Two depth cameras look forward through windows in a robot's front. One stands on a shelf, the other hangs upside down from the top frame; one part should serve both.

- Camera: 90 mm wide, 25 mm high, 25 mm deep, 75 g. Its flat back has two M3 threads 45 mm apart.
- The camera's axis is 40 mm from the mounting sheet.
- Two M4 threads in the sheet lie 20 mm behind the camera's back, 28 mm each side of its middle.
- At the top frame the sheet ends 52 mm behind the camera's back.
- The robot drives over joints and thresholds, so the view should not shake.
- Inside the body, damp.
- 400 a year.

The two fixing faces are at right angles, and the load is a 75 g camera, so one bend does the job: an angle in 2 mm aluminium, laser cut and folded.

The upright is 52 mm tall, which leaves 12 mm beyond the camera's screws at 40 mm. The foot is 32 mm long, so it has 12 mm behind its own screws and stays well inside the 52 mm of sheet at the top frame. Both legs are 70 mm wide. That gives 7 mm outside the foot's screws, and a wide fold that keeps the upright stiff against nodding.

All holes are symmetrical about the middle, so the bracket works either way up and there is no left or right version. They are plain clearance holes, 3.4 mm for M3 and 4.5 mm for M4.

CAD program (FreeCAD, mm):

```python
"""Camera bracket."""

import math

import FreeCAD as App
import Part
from FreeCAD import Vector

SIDES = (-1, 1)
REAR = Vector(1, 0, 0)
CLEAR = {3: 3.4, 4: 4.5, 5: 5.5, 6: 6.6, 8: 9, 10: 11}  # clearance holes, ISO 273
SKIN = 2
CAMERA_RISE = 40
CAMERA_HOLES = 45

CAMERA_FEET = [Vector(20, s * 28, SKIN) for s in SIDES]


def folded(length, height, t, r, y):
    """Section at y of a sheet folded into an L, t thick; r is the inside radius."""
    c = r + t  # centre of the bend, in x and z

    def bend(a, b, radius):
        d = radius * math.sqrt(0.5)
        return Part.Arc(Vector(a[0], y, a[1]), Vector(c - d, y, c - d), Vector(b[0], y, b[1]))

    def line(a, b):
        return Part.LineSegment(Vector(a[0], y, a[1]), Vector(b[0], y, b[1]))

    section = [
        line((0, height), (0, c)),
        bend((0, c), (c, 0), r + t),
        line((c, 0), (length, 0)),
        line((length, 0), (length, t)),
        line((length, t), (c, t)),
        bend((c, t), (t, c), r),
        line((t, c), (t, height)),
        line((t, height), (0, height)),
    ]
    return Part.Face(Part.Wire([g.toShape() for g in section]))


def holes(places, way, d, depth=20):
    """Drills for holes that start at places and go in against way."""
    return [Part.makeCylinder(d / 2, depth, p, -way) for p in places]


CAMERA_SCREWS = [Vector(SKIN, s * CAMERA_HOLES / 2, CAMERA_RISE) for s in SIDES]

part = folded(32, CAMERA_RISE + 12, SKIN, SKIN, -35).extrude(Vector(0, 70, 0))
part = part.cut(holes(CAMERA_FEET, Vector(0, 0, 1), CLEAR[4], 5))
part = part.cut(holes(CAMERA_SCREWS, REAR, CLEAR[3], 5))

result = part
Part.show(result)
```
